A 200 mm wafer cassette is pushed end first toward a flat aluminium stage, and comes to rest on seats 2 mm above it. Its side walls slope inward toward the operator. This guide steadies the left wall; another locates the cassette fore and aft, so this one must not bind.

Datum: wafer centre on the stage's top face, x toward the tool, y left.

- The wall is a flat face 104.5 mm from the wafer centre, running at 35° to x, and widening toward the tool. Leave 0.5 mm of play.
- Guide it between y 84 and y 106.2.
- M3 threads in the stage: (x, y) = (-64, 106) and (-44, 106).
- Another part ends at x -75. On top of it an arm reaches to x -71 between y 81 and y 89, its underside 12 mm above the stage. The stage's edge is at y 110.
- The lowest wafer is 27 mm above the stage.
- The cassette may arrive 3 mm off line.
- Cleanroom use.

The wall's slope decides the plan: a wedge whose working face runs at 35° and stands 105 mm from the wafer centre, the wall's 104.5 mm plus the play. Because it never clamps the cassette, the cross-bar location elsewhere stays in charge.

It is milled flat from aluminium 6061-T6. The guide is 11 mm high, which passes 1 mm under the arm and well below the lowest wafer. Along the top of the sloping face a chamfer 3 mm wide and 5.2 mm deep, 30° from upright, catches a cassette that arrives off line; 5.8 mm of upright face remains below. The cassette rests 2 mm above the stage, so the upper 3.8 mm of that face guides it.

Two M3 screws go straight down through the thick outer side of the wedge. The outer face ends flush with the stage's edge, and the front face is 2 mm clear of the neighbouring part.

By itself the chamfer would leave the top face only 0.14 mm wide at the tool end, a sharp point that can cut a glove or shed metal in the cleanroom. So the upright outer corner there is cut off by 2 mm at 45°, and the top face ends 1.3 mm wide; the working face keeps its full length. All edges are to be broken by 0.3 mm, and the part's drawing must say so, since the model below still has them sharp.

The part in OpenSCAD (millimetres):

```openscad
// Left side guide. With its twin, a vee that leads the cassette's sloping walls in.
// Here x = 0 lies 99 mm from the wafer centre, toward the operator, so the wafer centre is at x = WAFER_X; y and z are the brief's.

$fn = 96;

CLEAR_3 = 3.4;  // M3 clearance hole to ISO 273
LEAD_ANGLE = 30;
CASSETTE_FOOT = 110;
// the cassette's sloping walls lie so far from the wafer axis, at this angle
CASSETTE_WALL = 104.5;
CASSETTE_SLOPE = 35;
WALL_PLAY = 0.5;
STAGE_HALF = 110;
ARM_X = -17;
ARM_WEB = 4;
PAD_T = 2;
PAD_X = ARM_X + ARM_WEB + PAD_T;
WAFER_X = PAD_X + CASSETTE_FOOT;
NEST_W = 212.4;
// side guides
GUIDE_X = 26;
GUIDE_Y = [84, NEST_W / 2];
GUIDE_H = 11;
GUIDE_LEAD = 3;
GUIDE_CORNER = 2;  // cut off the outer corner at the tool end, where the lead-in would leave a sharp point
GUIDE_HOLES = [[35, 106], [55, 106]];
LEAD_RUN = 1 / tan(LEAD_ANGLE);  // depth of a lead-in for each millimetre of its width
eps = 0.01;

// A point on a side guide's sloping face.
function guide_face(y) =
    [WAFER_X - (CASSETTE_WALL + WALL_PLAY - y * cos(CASSETTE_SLOPE)) / sin(CASSETTE_SLOPE), y];

inner = guide_face(GUIDE_Y[0]);
outer = guide_face(GUIDE_Y[1]);

module lead() {
    translate([inner[0], inner[1], GUIDE_H])
        rotate([0, 0, CASSETTE_SLOPE])
            rotate([90, 0, 90])
                linear_extrude(4 * norm(outer - inner), center = true)
                    polygon([
                        [-eps, -(GUIDE_LEAD + eps) * LEAD_RUN],
                        [GUIDE_LEAD + eps, eps * LEAD_RUN],
                        [-eps, eps * LEAD_RUN]
                    ]);
}

module holes(points, d, depth) {
    for (p = points)
        translate([p[0], p[1], -eps])
            cylinder(d = d, h = depth + 2 * eps);
}

// Modelled with sharp edges; all are to be broken by 0.3.
module guide() {
    difference() {
        linear_extrude(GUIDE_H)
            polygon([
                [GUIDE_X, GUIDE_Y[0]],
                inner,
                outer,
                [outer[0], STAGE_HALF - GUIDE_CORNER],
                [outer[0] - GUIDE_CORNER, STAGE_HALF],
                [GUIDE_X, STAGE_HALF]
            ]);
        lead();
        holes(GUIDE_HOLES, CLEAR_3, GUIDE_H);
    }
}

guide();
```
